The lip of each grapple shell needs a seat for its bolted cutting blade. Please design that seat; we need 300 a year.

Measure from the line of the blade's screws: six M16 at 100 mm pitch. The blade is 20 mm thick, 600 long, and reaches 70 mm to each side of that line; its outer 25 mm is bevelled and must stand free. The shell's skin is 8 mm thick and comes from behind; its inner face should run on smoothly. Two cheeks, 576 mm apart, close the sides. Two ribs run down the inside of the skin, 105 mm each side of the middle, and end 25 mm short of the screw line. All of these are welded to your part.

If one shell meets an obstacle alone, its edge takes 77 kN. Abrasive rubble on both faces.

Seen from the ribs, this part is a cantilever. The 77 kN act 95 mm beyond their ends, a moment of 7.3 kNm. A plate 576 wide and 15 thick has a section modulus of 21.6 cm³, so it sees 339 MPa even without help from the blade or cheeks. That is too near the yield of S355. Wear steel 450 HB, at about 1,100 MPa, has the reserve and resists the rubble as well.

It is a flat laser-cut plate, 130 × 576 × 15 mm. The front edge stops 45 mm beyond the screws, so just the blade's bevel overhangs. The rear edge lies 85 mm behind them, which gives each rib 60 mm of plate to be welded to. Set flush with the skin inside, it stands 7 mm proud outside.

Six 17.5 mm holes leave the M16 screws room for welding distortion.

The part in CadQuery (millimetres):

```python
"""Blade carrier."""

import cadquery as cq

SHELL_WIDTH = 600
CHEEK_T = 12
SKIN_WIDTH = SHELL_WIDTH - 2 * CHEEK_T
CARRIER_FROM, CARRIER_TO, CARRIER_T = 270, 400, 15  # rear edge, front edge, thickness; the edges, like BLADE_AT, are measured from where the shell's skin turns straight
BLADE_AT = 355
BLADE_SCREWS, BLADE_PITCH = 6, 100
BLADE_HOLE = 17.5

carrier = (
    cq.Workplane("XY")
    .moveTo((CARRIER_FROM + CARRIER_TO) / 2 - BLADE_AT, 0)
    .rect(CARRIER_TO - CARRIER_FROM, SKIN_WIDTH)
    .extrude(CARRIER_T)
    .faces(">Z")
    .workplane(origin=(0, 0, 0))
    .rarray(BLADE_PITCH, BLADE_PITCH, 1, BLADE_SCREWS)
    .hole(BLADE_HOLE)
)

result = carrier
```
